When a switch's spring passes dead centre, its rocker flies round, and a pin under the rocker must hit the end of a slot in a second lever and drive it. The rocker is 2.66 mm thick. Measured down from its underside, the second lever lies between 2.4 and 5.8 mm and slides on a fixed plate at 5.8 mm, which the pin must not touch. The slot is 8.5 mm wide and curves at 30 mm radius about the rocker's axis. The pin takes a blow at each operation; with a welded blade and a full pull on the handle it carries 20 N·m / 30 mm = 667 N. Grease is present, and 3,000 pins a year are wanted.

This pin has no groove or bore, only steps, so it can be cold headed. C10C takes the heading and also the riveting of the tail. It is zinc plated.

The working end is 7.9 mm across, which runs free in the 8.5 mm slot. It is 3.4 mm long and ends 0.4 mm above the fixed plate, so it meets nearly the full thickness of the slotted lever.

Between it and the rocker is a collar, 11.1 mm across and 2 mm long. The collar fills the gap between the levers but for 0.4 mm, and gives the pin a broad seat against the rocker when its 6 mm tail is upset on the other side.

The tail is the weakest section. The push acts 3.9 mm below the rocker, and 667 N × 3.9 mm = 2.6 N·m makes about 120 MPa there.

The model, in build123d:

```python
"""Striker, drawn upside down: z = 0 is the rocker's underside, and z grows downward from it, toward the fixed plate."""

from build123d import *

G12 = 2.66
G10 = 3.42
PLAY = 0.2
END_PLAY = 0.4
ROLLED = 1  # the height of a bush's rolled rim
ROD = 7.938
BRIDGE_Z = 85.5
BRIDGE_TOP = BRIDGE_Z + G12
AXLE_COLLAR = 1.2
THROWER_TOP = BRIDGE_TOP + G10
BUSH_Z = THROWER_TOP + PLAY + AXLE_COLLAR
ROCKER_Z = BUSH_Z + ROLLED
PIN_TAIL = (6, G12)
STRIKER_STEPS = [(11.112, ROCKER_Z - THROWER_TOP - END_PLAY), (ROD, G10)]


def with_tail(steps, tail, riveted=True):
    """A pin's steps and where they begin: its tail, below z = 0, is upset to a head 1.5 d across, or still straight."""
    d, grip = tail
    below = [(1.5 * d, d / 4), tail] if riveted else [(d, grip + 1.5**2 * d / 4)]
    return below + steps, -sum(length for _, length in below)


def turned(steps, z=0):
    """A stepped pin that rises from z."""
    corners = [(0, z)]
    for d, length in steps:
        corners += [(d / 2, z), (d / 2, z + length)]
        z += length
    with BuildPart() as part:
        with BuildSketch(Plane.XZ):
            Polygon(*corners, (0, z), align=None)
        revolve(axis=Axis.Z)
    return part.part


riveted = True

result = turned(*with_tail(STRIKER_STEPS, PIN_TAIL, riveted))
```
